An underwater thruster needs a duct round its propeller. The duct also carries the motor, closes off the stern of the hub and holds the thruster to its bracket.
- Datum: the propeller's axis and the blades' mid-plane, z = 0, with z positive toward the inlet.
- Propeller: 76 mm across, blades within ±6.5 mm. Its 40 mm hub ends at z = −12, with screw heads to −13.7.
- Motor carrier: four feet at 45° to the bracket's direction, 8 mm wide, reaching radius 43.5 from z = 12 to 20.5. They enter from the inlet side; each has a radial hole for a 2.9 mm tapping screw at z = 16.2.
- Bracket: flat face 52 mm from the axis, four M3 screws on a 19 mm square centred on z = −2.
- Some thrusters carry a grille with a 97.4 mm bore over the inlet end.
- Load: 49 N along the axis, both ways.
- Salt water to 100 m.
- 180 a year.

Blade tips lose thrust through the gap round them, so the throat is a plain cylinder of 78 mm from z = −10 to 8, with 1 mm of clearance. Ahead of it the wall curves out to a rounded lip. The outside is 97 mm across, which fits the grille, and tapers to a thin trailing edge.

The thrust acts 52 mm from the bracket, so the joint sees 49 × 0.052 = 2.5 N·m, or about 67 N on each of two screws 19 mm apart. A 30 mm square pad takes four M3 inserts in holes 6.5 mm deep.

The motor's feet drop into four recesses, 8.5 mm wide, and are held by radial screws, whose heads are sunk unless a grille lies under them. Thrust toward the tail bears on the recesses' floors; thrust toward the inlet is left to the screws, at 12 N each. Sintering leaves about ±0.3 mm on the 87 mm across each part, so many motor carriers would jam in recesses that ended at radius 43.5, just where the feet do. The recesses therefore reach radius 43.8, which gives each foot 0.3 mm of play and leaves 2.2 mm of wall under the sunk screw heads.

Behind the hub, a hollow tail cone with a 2 mm wall starts 1 mm off the propeller and covers the screw heads. Three struts hold it, and a 3 mm hole drains its tip. Duct, struts and cone come out as one piece when sintered in PA12, with the axis upright to keep the throat round.

The part in FreeCAD (millimetres):

```python
"""Nozzle."""

import math
import FreeCAD as App
import Part
from FreeCAD import Vector

CLEAR = {2: 2.4, 2.5: 2.9, 3: 3.4, 4: 4.5, 5: 5.5}  # clearance holes by thread
INSERT_HOLE = {3: (4, 6.5), 4: (5, 10), 5: (6, 12)}  # diameter, depth
DUCT_R, THROAT_R, DUCT_HALF = 48.5, 39, 22
HUB_R = 20
TAIL_FROM = -13
TAIL_TIP = -37
SHELL = 2
PAD_Y, PAD_Z, PAD_SIZE, PAD_HOLES = 52, -2, 30, 19  # four M3 inserts on a 19 mm square
ARM_ANGLES, FOOT_R, FOOT_W, FOOT_Z, ARM_SCREW_Z, ARM_SCREW_R = (45, 135, 225, 315), (34.5, 43.5), 8, (12, 20.5), 16.2, 46
FOOT_PLAY = 0.3  # beyond the end of each foot, for the spread of two sintered parts
CORNERS = [(1, -1), (-1, -1), (1, 1), (-1, 1)]

ORIGIN = Vector(0, 0, 0)
X_DIR, Y_DIR, Z_DIR = Vector(1, 0, 0), Vector(0, 1, 0), Vector(0, 0, 1)


def grid(pitches, centre=(0, 0)):
    return [(centre[0] + a * pitches[0] / 2, centre[1] + b * pitches[1] / 2) for a, b in CORNERS]


def arc(*points):
    """An arc through three points (radius, z), in the plane y = 0."""
    return Part.Arc(*[Vector(r, 0, z) for r, z in points]).toShape()


def upright_arc(start, end):
    """An arc in the plane y = 0 that leaves its start parallel to the z axis."""
    dr, dz = end[0] - start[0], end[1] - start[1]
    radius = (dr**2 + dz**2) / (2 * abs(dr))
    half = math.atan2(abs(dr), abs(dz))
    middle = (
        start[0] + math.copysign(radius * (1 - math.cos(half)), dr),
        start[1] + math.copysign(radius * math.sin(half), dz),
    )
    return arc(start, middle, end)


def ogive(radius, start, tip):
    """A streamlined cone, from its half section in the plane x = 0."""
    curve = Part.BezierCurve()
    curve.setPoles([
        Vector(0, -radius, start),
        Vector(0, -radius, start + 0.5 * (tip - start)),
        Vector(0, -0.35 * radius, tip),
        Vector(0, -1, tip),
    ])
    sides = Part.makePolygon([Vector(0, -1, tip), Vector(0, 0, tip), Vector(0, 0, start), Vector(0, -radius, start)])
    return Part.Face(Part.Wire([curve.toShape()] + sides.Edges)).revolve(ORIGIN, Z_DIR, 360)


def cone_shell(start, tip):
    return ogive(HUB_R, start, tip).cut(ogive(HUB_R - SHELL, start, tip - math.copysign(SHELL + 0.5, tip - start)))


throat = Part.LineSegment(Vector(THROAT_R, 0, -10), Vector(THROAT_R, 0, 8)).toShape()
inlet = upright_arc((THROAT_R, 8), (THROAT_R + 4.2, DUCT_HALF - 1.1))
lip = arc((THROAT_R + 4.2, DUCT_HALF - 1.1), (DUCT_R - 3, DUCT_HALF), (DUCT_R, DUCT_HALF - 3))
taper = upright_arc((DUCT_R, DUCT_HALF - 3), (THROAT_R + 3, -DUCT_HALF))
edge = arc((THROAT_R + 3, -DUCT_HALF), (THROAT_R + 2, -DUCT_HALF - 0.8), (THROAT_R + 1, -DUCT_HALF))
closing = Part.LineSegment(Vector(THROAT_R + 1, 0, -DUCT_HALF), Vector(THROAT_R, 0, -10)).toShape()
duct = Part.Face(Part.Wire([throat, inlet, lip, taper, edge, closing])).revolve(ORIGIN, Z_DIR, 360)

pad = Part.makeBox(
    PAD_SIZE, PAD_Y - THROAT_R - 2, PAD_SIZE,
    Vector(-PAD_SIZE / 2, THROAT_R + 2, PAD_Z - PAD_SIZE / 2),
)
pad = pad.makeFillet(6, [e for e in pad.Edges if e.BoundBox.YLength > 1])

# struts that carry the tail cone
strut_length = THROAT_R - HUB_R + 3.6
strut = Part.makeBox(
    strut_length, 2.4, 6,
    Vector((HUB_R + THROAT_R) / 2 - strut_length / 2, -1.2, TAIL_FROM - 1 - 6),
)
struts = [strut.rotated(ORIGIN, Z_DIR, a) for a in (90, 210, 330)]

nozzle = duct.multiFuse([pad, cone_shell(TAIL_FROM, TAIL_TIP)] + struts).removeSplitter()

insert_d, insert_depth = INSERT_HOLE[3]
cuts = [
    Part.makeCylinder(insert_d / 2, insert_depth + 1, Vector(x, PAD_Y - insert_depth, z), Y_DIR)
    for x, z in grid((PAD_HOLES, PAD_HOLES), (0, PAD_Z))
]
cuts.append(Part.makeCylinder(1.5, 6, Vector(0, 0, TAIL_TIP - 1)))  # drains the cone

# recesses for the arms' feet
recess = Part.makeBox(
    10, FOOT_W + 0.5, DUCT_HALF,
    Vector(FOOT_R[1] + FOOT_PLAY - 10, -(FOOT_W + 0.5) / 2, FOOT_Z[0]),
)
screw = Part.makeCylinder(CLEAR[3] / 2, 8, Vector(DUCT_R + 1 - 8, 0, ARM_SCREW_Z), X_DIR)
head = Part.makeCylinder(3, DUCT_R + 1 - ARM_SCREW_R, Vector(ARM_SCREW_R, 0, ARM_SCREW_Z), X_DIR)
for angle in ARM_ANGLES:
    cuts += [s.rotated(ORIGIN, Z_DIR, angle) for s in (recess, screw, head)]

for tool in cuts:
    nozzle = nozzle.cut(tool)

result = nozzle.removeSplitter()
Part.show(result)
```
